- Magnetic ring of a window-type current transformer that surrounds a stack of copper bars in a switchboard.
- Three of the four in each switchboard are for metering: 1600/5 A, 320 turns, 15 VA, 60 Hz. The fourth senses neutral current for ground-fault protection. That makes 4000 a year.
- The finished transformer's window is 104 x 28 mm with 3 mm corners.
- Every face of the ring is covered by 3.2 mm of winding and then at least 3 mm of cast resin. The wire is wound through the ring by shuttle.
- The resin body is 45 mm high along the bars. Its draft adds 0.4 mm to each side.
- Neighbouring transformers stand 152.4 mm apart, measured along the long side of the window.

A closed ring of wound strip has no air gap, and its flux follows the rolling direction all the way round. I therefore wind 0.27 mm grain-oriented steel on a mandrel, tack it and anneal it to undo the strain of winding. An epoxy coat keeps the wire off the strip's edges.

The window plus 6.2 mm of resin and winding gives an opening of 116.4 x 40.4 mm. Its corners have a 9.2 mm radius, round which the strip can be wound.

The build is 8 mm. With its covering the transformer is then 145.6 mm wide; a 12 mm build would make it 153.6 mm, more than the 152.4 mm pitch. The section comes from height instead: 30 mm, or 42.4 mm with both layers, inside the 45 mm body.

That gives 240 mm². The metering burden needs 15 / 5 = 3 V, so the flux density is 3 / (4.44 x 60 x 320 x 0.00024) = 0.15 T, plus about half as much again for the winding's resistance. This is far from saturation.

The ring as drawn misses the 3 mm of resin. The draft widens the window by 0.4 mm a side toward one end, which leaves only 2.7 mm over the winding there. The ring's opening must grow by 0.4 mm a side, to 117.2 x 41.2 mm with 9.6 mm corners. With the same build the transformer then becomes 146.4 mm wide, still less than the pitch.

CAD program (build123d, mm):

```python
"""Transformer core. The wound strip, or the room that it takes with a layer all round."""

from build123d import *

CT_WINDOW, CT_WINDOW_R, CT_H = (104, 28), 3, 45
CT_COVER, CT_WINDING, CT_CORE_BUILD, CT_CORE_H = 3, 3.2, 8, 30
layer = 0

inside = CT_COVER + CT_WINDING
with BuildPart() as part:
    with BuildSketch(Plane.XY.offset(CT_H / 2)):
        for grow, mode in ((inside + CT_CORE_BUILD + layer, Mode.ADD), (inside - layer, Mode.SUBTRACT)):
            RectangleRounded(*(size + 2 * grow for size in CT_WINDOW), CT_WINDOW_R + grow, mode=mode)
    extrude(amount=CT_CORE_H / 2 + layer, both=True)
    if layer:
        fillet(part.edges().filter_by(Plane.XY), layer)

result = part.part
```
